This arm swings the rods of a fast picking robot, so every gram counts. Datum: shaft axis and arm mid-plane.

- Shaft: 32 mm, with a 10 × 8 mm key. It enters from the drive side, with its shoulder 22 mm from the mid-plane and its end 17 mm beyond it. Peak torque is 268 N m.
- Far end, 450 mm away: two ball studs on one line parallel to the shaft, with their flanges seated 27 mm either side of the plane. Each has a 10 mm shank, 5 mm long, and an M8 thread.
- The drive's housing stands 25 mm from the plane. Two 20 mm stop sleeves on it, about 68 mm from the axis, push with up to 16 kN. The arm may strike them only beyond 13 mm from the housing.
- A 6 mm pin, 64 mm out, locks it for setting.

Dry hall. 600 a year, without dies.

Low inertia calls for a hollow arm, and 600 a year without dies points to sand casting. I use A356, heat treated to T6 by the foundry.

The arm is 42 mm wide, and its height tapers toward the studs. A core hollows it from 85 to 408 mm. The side walls are 6.5 mm, or 4.5 mm in the shallow flutes. Peak torque puts 268/0.45 = 596 N on the far end, which bends the start of the hollow with only about 15 MPa. Casting thickness sets the walls, not strength.

The hub is 44 mm wide, slit, and pinched on the shaft by two M10 screws. The keyway sets the angle. The root is solid where it meets the stops, and scalloped on the drive side so that it touches only the sleeves' outer part.

Hub bore, stud hole and 6 mm locking hole are cut in one set-up, which keeps the studs parallel to the shaft.

The model, in CadQuery:

```python
"""Upper arm."""

from math import atan2, cos, degrees, dist, radians, sin, tan
import cadquery as cq

ARM_L = 450
LIFT = 1.3  # the arms stand this far above level
ELBOW = (ARM_L * cos(radians(LIFT)), ARM_L * sin(radians(LIFT)))
PITCH = {2: 0.4, 3: 0.5, 4: 0.7, 5: 0.8, 6: 1, 8: 1.25, 10: 1.5}
TAP_DRILL = {2: 1.6, 3: 2.5, 4: 3.3, 5: 4.2, 6: 5, 8: 6.8, 10: 8.5}
CLEAR = {2: 2.4, 3: 3.4, 4: 4.5, 5: 5.5, 6: 6.6, 8: 9, 10: 11}
POINT = 140  # drill point
LEAD_IN = 0.5
EDGE_BREAK = 0.4  # on the castings' cut edges that a hand or cable meets
ZERO_D = 6
ZERO_R = 64
SHAFT_D = 32
KEY_W = 10
ARM_W, ARM_DRAFT, HUB_D, HUB_W, HUB_FACE_D, BOSS_D, BOSS_W, BOSS_BLEND = 42, 1, 80, 44, 60, 20, 54, 4
ARM_ROOT, CROWN, BROW, THROAT = 32, (396, 64.5), (449.5, 31), (420, 17)
NOSE_L = dist(CROWN, BROW)
FLUTE_FROM, FLUTE_TO, FLUTE_W, FLUTE_DEPTH = (105, 10), (394, 39.5), 29, 2
EYE_AT, EYE_L, EYE_W, EYE_ANGLE = (426.5, 30), 24, 17, -45
ARM_WALL, ROOM_W, ROOM_CORNER, ROOM_FROM, ROOM_TO, CORE_HOLE_AT, CORE_HOLE_D = 4.5, 29, 3, 85, 408, FLUTE_FROM, 22
NOSE_STOCK = 2.5  # the nose is milled in one set-up with the eye, which leaves a strap of 3.8 between them
SCALLOPS, SCALLOP_D, SCALLOP_Z = [(51, 48), (59, -37)], 32, 12
MOUTH_FROM = 5
MOUTH_TO = 21
KEYWAY_TO = SHAFT_D / 2 + 3.3  # DIN 6885
SLIT_W = 2
PINCH_R = 25
PINCH_Z = 10.5
PINCH_SEAT = 34
PINCH_TAP = 22.5
LEDGE_X = 14.5
LEDGE_R = 25
PINCH_TURN = -15  # lug, slit and screws are turned about the shaft, so that the heads lie behind the hub
STUD_TAP = 22.5
STUD_SHANK_D = 10
STUD_SEAT_L = 6
NOSE = cq.Plane(
    origin=(*CROWN, 0),
    xDir=(BROW[0] - CROWN[0], BROW[1] - CROWN[1], 0),
    normal=(CROWN[1] - BROW[1], BROW[0] - CROWN[0], 0),
)


def polar(r, angle):
    return r * cos(radians(angle)), r * sin(radians(angle))


def outline(corners, plane="XY"):
    """A sketch through corners (x, y), or (x, y, radius) where a corner is rounded."""
    spots = [cq.Vector(c[0], c[1]) for c in corners]
    ends = []
    for i, (corner, spot) in enumerate(zip(corners, spots)):
        if len(corner) == 2:
            ends.append((spot,))
            continue
        back, on = (spots[i - 1] - spot).normalized(), (spots[(i + 1) % len(spots)] - spot).normalized()
        half, radius = back.getAngle(on) / 2, corner[2]
        middle = spot + (back + on).normalized() * (radius / sin(half) - radius)
        ends.append((spot + back * (radius / tan(half)), middle, spot + on * (radius / tan(half))))
    here = ends[0][0]
    path = cq.Workplane(plane).moveTo(here.x, here.y)
    for start, *arc in ends:
        if (start - here).Length > 1e-6:
            path = path.lineTo(start.x, start.y)
        here = start
        if arc:
            path = path.threePointArc(*arc)
            here = arc[-1]
    return path.close()


def spin(corners):
    """Revolves a half section (radius, z) about the z axis."""
    return outline(corners, "XZ").revolve(360, (0, 0, 0), (0, 1, 0))


def point_length(d):
    return d / 2 / tan(radians(POINT / 2))


def drill_depth(d, thread):
    return thread + 3 * PITCH[d]


def tapped_hole(d, thread, drilled=None):
    """The room of a blind tapped hole that runs down from z = 0."""
    core, drilled = TAP_DRILL[d], drilled or drill_depth(d, thread)
    return spin([(0, 0), (d / 2, 0), (d / 2, -thread), (core / 2, -thread), (core / 2, -drilled), (0, -drilled - point_length(core))])


def stud_hole():
    """The room of a ball stud's seat and thread, down from z = 0; it meets that of the opposite stud."""
    threaded, r, floor = tapped_hole(8, STUD_TAP, BOSS_W / 2 + 1), STUD_SHANK_D / 2, -STUD_SEAT_L
    return threaded.union(spin([(0, 0), (r + LEAD_IN, 0), (r, -LEAD_IN), (r, floor), (0, floor - point_length(STUD_SHANK_D))]))


def on_nose(along, above=0):
    spot = NOSE.toWorldCoords((along, 0, above))
    return spot.x, spot.y


def with_nose_stock(start, corner):
    """Where the edge from start through a corner of the nose ends as cast."""
    edge = cq.Vector(*corner) - cq.Vector(*start)
    spot = cq.Vector(*corner) + edge * (NOSE_STOCK / edge.dot(NOSE.zDir))
    return spot.x, spot.y


def turned(part):
    return part.rotate((0, 0, 0), (0, 0, 1), PINCH_TURN)


def arm_outline():
    r, chin, back = HUB_D / 2, (ELBOW[0] + 8, ELBOW[1] + 5), (0, ARM_ROOT)
    beam = outline([(0, -ARM_ROOT), (*THROAT, 20), (ELBOW[0] - 8, ELBOW[1] - 7), chin, with_nose_stock(chin, BROW), with_nose_stock(back, CROWN), back])
    hub = outline([(r, r, r), (-r, r, 24), (-r, -r, 5), (r, -r, r)])  # with a lug for the pinch screws
    return (
        beam.extrude(-1)
        .union(turned(hub.extrude(-1)))
        .edges("|Z")
        .filter(lambda e: ARM_ROOT / 2 < e.Center().x < HUB_D)
        .fillet(20)
        .faces(">Z")
        .wires()
    )


def arm_room():
    """The arm's hollow, which opens at the nose, where a glued cap covers it, and toward the drive's housing"""
    def top(x):
        return ARM_ROOT + (CROWN[1] - ARM_ROOT) * x / CROWN[0] - ARM_WALL

    def under(x):
        return -ARM_ROOT + (THROAT[1] + ARM_ROOT) * x / THROAT[0] + ARM_WALL

    corners = [(ROOM_FROM, under(ROOM_FROM), 8), (ROOM_TO, under(ROOM_TO), 6), (*on_nose(MOUTH_TO, -11), 4), on_nose(MOUTH_TO, NOSE_STOCK + 1),
               on_nose(MOUTH_FROM, NOSE_STOCK + 1), (*on_nose(MOUTH_FROM, -2.5), 2), (ROOM_FROM, top(ROOM_FROM), 8)]
    core_hole = cq.Workplane("XY").moveTo(*CORE_HOLE_AT).circle(CORE_HOLE_D / 2).extrude(HUB_W / 2)
    return (
        outline(corners)
        .extrude(ROOM_W / 2, both=True)
        .edges()
        .filter(lambda e: e.Length() > ARM_L / 2)
        .fillet(ROOM_CORNER)
        .union(core_hole)
    )


def arm_casting(stock=0):
    """The arm's outside, with that much stock on the faces that are milled."""
    side, top, boss = ARM_W / 2, ARM_W / 2 + BOSS_BLEND, BOSS_D / 2 - 0.6
    beside_boss = spin([(0, top), (boss, top), (boss, side, BOSS_BLEND), (2 * ARM_L, side), (2 * ARM_L, top + 1), (0, top + 1)])
    hub_face = cq.Solid.makeCone(
        HUB_FACE_D / 2 + HUB_W - ARM_W, HUB_FACE_D / 2 - 2 * stock, (HUB_W - ARM_W) / 2 + stock, cq.Vector(0, 0, side)
    )
    elbow_boss = cq.Solid.makeCone(
        BOSS_D / 2, BOSS_D / 2 - (BOSS_W / 2 + stock) * tan(radians(ARM_DRAFT)), BOSS_W / 2 + stock, cq.Vector(*ELBOW, 0)
    )
    flute = (
        cq.Workplane("XY", origin=(0, 0, side))
        .center((FLUTE_FROM[0] + FLUTE_TO[0]) / 2, (FLUTE_FROM[1] + FLUTE_TO[1]) / 2)
        .slot2D(
            dist(FLUTE_FROM, FLUTE_TO) + FLUTE_W,
            FLUTE_W,
            degrees(atan2(FLUTE_TO[1] - FLUTE_FROM[1], FLUTE_TO[0] - FLUTE_FROM[0])),
        )
        .extrude(-FLUTE_DEPTH, taper=30)
    )
    return (
        arm_outline()
        .toPending()
        .extrude(top - LEAD_IN, combine=False, taper=ARM_DRAFT)
        .cut(beside_boss.translate((*ELBOW, 0)))
        .union(hub_face)
        .union(elbow_boss)
        .cut(flute)
        .mirror("XY", union=True)
    )


def ledge_corners():
    """The washers' ledge, which runs out of the hub in a wide sweep"""
    return [(LEDGE_R - LEDGE_X, -PINCH_SEAT - LEDGE_R), (LEDGE_R - LEDGE_X, -PINCH_SEAT, LEDGE_R), (-HUB_D, -PINCH_SEAT)]


def rim_near(spot, reach):
    """Picks the edges on the arm's two flat sides whose centres lie within reach of a spot (x, y)."""
    return lambda e: dist((e.Center().x, e.Center().y), spot) < reach and abs(e.Center().z) > ROOM_W / 2 + 1


r, h = SHAFT_D / 2, HUB_W / 2

arm = arm_casting().cut(arm_room())

# Nose and eye
nose_cut = outline([on_nose(-10), on_nose(NOSE_L + 5), on_nose(NOSE_L + 5, 10), on_nose(-10, 10)]).extrude(ARM_W, both=True)
arm = arm.cut(nose_cut)
arm = arm.edges().filter(rim_near(on_nose(NOSE_L / 2), 2)).chamfer(EDGE_BREAK)
eye = cq.Workplane("XY").center(*EYE_AT).slot2D(EYE_L, EYE_W, EYE_ANGLE).extrude(ARM_W, both=True)
arm = arm.cut(eye)
eye_rims = arm.edges().filter(rim_near(EYE_AT, EYE_L / 2))
arm = arm.edges("<Z or >Z").add(eye_rims).chamfer(EDGE_BREAK)

# Bore and keyway
arm = arm.cut(spin([(0, -h), (r + LEAD_IN, -h), (r, LEAD_IN - h), (r, h - LEAD_IN), (r + LEAD_IN, h), (0, h)]))
arm = arm.cut(cq.Workplane("XY").box(KEYWAY_TO, KEY_W, HUB_W, centered=(False, True, True)))

# The edges of slit, ledge, scallops and locking hole are broken as well, and drawn square
slit = cq.Workplane("XY").box(HUB_D, SLIT_W, HUB_W).translate((-HUB_D / 2, 0, 0))
ledge = outline(ledge_corners()).extrude(HUB_W, both=True)
clearance = (
    cq.Workplane("XZ", origin=(0, -PINCH_SEAT, 0))
    .pushPoints([(-PINCH_R, -PINCH_Z), (-PINCH_R, PINCH_Z)])
    .circle(CLEAR[10] / 2)
    .extrude(-PINCH_SEAT)
)
arm = arm.cut(turned(slit)).cut(turned(ledge)).cut(turned(clearance))
pinch_hole = tapped_hole(10, PINCH_TAP).rotate((0, 0, 0), (1, 0, 0), 90)
for z in (-PINCH_Z, PINCH_Z):
    arm = arm.cut(turned(pinch_hole.translate((-PINCH_R, SLIT_W / 2, z))))

arm = arm.cut(cq.Workplane("XY", origin=(0, 0, SCALLOP_Z)).pushPoints(SCALLOPS).circle(SCALLOP_D / 2).extrude(ARM_W))
arm = arm.cut(cq.Workplane("XY").moveTo(*polar(ZERO_R, LIFT)).circle(ZERO_D / 2).extrude(ARM_W, both=True))

stud_seat = stud_hole().translate((*ELBOW, BOSS_W / 2))
arm = arm.cut(stud_seat).cut(stud_seat.mirror("XY"))

result = arm
```
